If control fails, a robot's turntable must be stopped at the end of its turn. A pin on the turntable strikes a pin on the base; design what holds the base's pin and absorbs the blow. Angles and radii are from the turning axis, heights from the groove's floor.

- Energy: 181 J, from either side. Afterwards it must be fit for use again.
- Groove in the base: 25 mm wide, mean radius 84.5 mm, free for 77° to each side of the pin; its corners are rounded to 11 mm, so its full width ends at 70°.
- Two M10 threads at radius 85 mm, 31° to each side. At 50 N m each screw clamps with 25 kN; washers 18 × 1.6 mm, heads 10 mm high.
- Base pin: hardened, 12 × 30 mm, at radius 85 mm, struck between heights 20 and 30.
- The turntable's pin sweeps over everything else at height 20.
- Quantity: 500 a year.

Friction can absorb the blow and leave the piece reusable. Two screws clamp with 50 kN, and the block rubs on two faces: on the groove's floor and under the washers. At a friction of 0.15 it slips at 2 × 0.15 × 50 = 15 kN, but with oil on the faces, at 0.075, at only 7.5 kN. Slots allow 17° each way, 25 mm at the pin, so it then takes 7.5 × 25 = 188 J. That is only 4% above the need and has to be tested.

The block is an arc 24 mm wide and 18 mm high, which leaves 2 mm under the passing pin. The screw heads must stay below that pin too, so they run in recesses on a 7 mm floor: 7 + 1.6 + 10 = 18.6 mm. Each recess is 18.5 mm wide for the washer. Ribs of 2.25 and 3.25 mm remain beside it at full height and carry the pin's tilting moment past the slots.

The pin is pressed into a 12 mm hole through the full 18 mm. C45 steel takes these loads, and the block is milled from bar in two set-ups and blackened.

The part in OpenSCAD (millimetres):

```openscad
// Stop block.

$fn = 96;

CLEARANCE = 11;  // M10
WASHER = 18;  // outer diameter; M10 of the small series, ISO 7092
NECK_BORE = 196;
STOP_RADIUS = 85;
STOP_PIN = 12;
STOP_WIDE = 24;
STOP_HIGH = 18;
STOP_FOOT = 7;
STOP_SCREW = 10;
STOP_SCREW_ANGLE = 31;  // degrees
STOP_SLIP = 17;
STOP_ARC = 53;

BAY_WIDE = STOP_WIDE + 1;
BAY_RADIUS = NECK_BORE / 2 - 1 - BAY_WIDE / 2;
RECESS_WIDE = WASHER + 0.5;

eps = 0.01;

function polar(radius, angle) = radius * [cos(angle), sin(angle)];

// A band along an arc, from half degrees before middle to as many after it; its ends lie one corner radius further on.
module arc_band(radius, wide, middle, half, corner) {
    rotate(middle) {
        polygon([
            for (a = [-half : half]) polar(radius + wide / 2, a),
            for (a = [-half : half]) polar(radius - wide / 2, -a)
        ]);
        for (side = [-1, 1])
            rotate(side * half)
                hull()
                    for (across = [-1, 1])
                        translate([radius + across * (wide / 2 - corner), 0])
                            circle(corner);
    }
}

difference() {
    linear_extrude(STOP_HIGH)
        arc_band(BAY_RADIUS, STOP_WIDE, 0, STOP_ARC, 4);

    for (side = [-1, 1]) {
        // washer recess
        translate([0, 0, STOP_FOOT])
            linear_extrude(STOP_HIGH - STOP_FOOT + eps)
                arc_band(STOP_RADIUS, RECESS_WIDE, side * STOP_SCREW_ANGLE, STOP_SLIP, WASHER / 2);

        // screw slot
        translate([0, 0, -eps])
            linear_extrude(STOP_FOOT + 2 * eps)
                arc_band(STOP_RADIUS, CLEARANCE, side * STOP_SCREW_ANGLE, STOP_SLIP, STOP_SCREW / 2);
    }

    // pin hole
    translate([STOP_RADIUS, 0, -eps])
        cylinder(d = STOP_PIN, h = STOP_HIGH + 2 * eps);
}
```
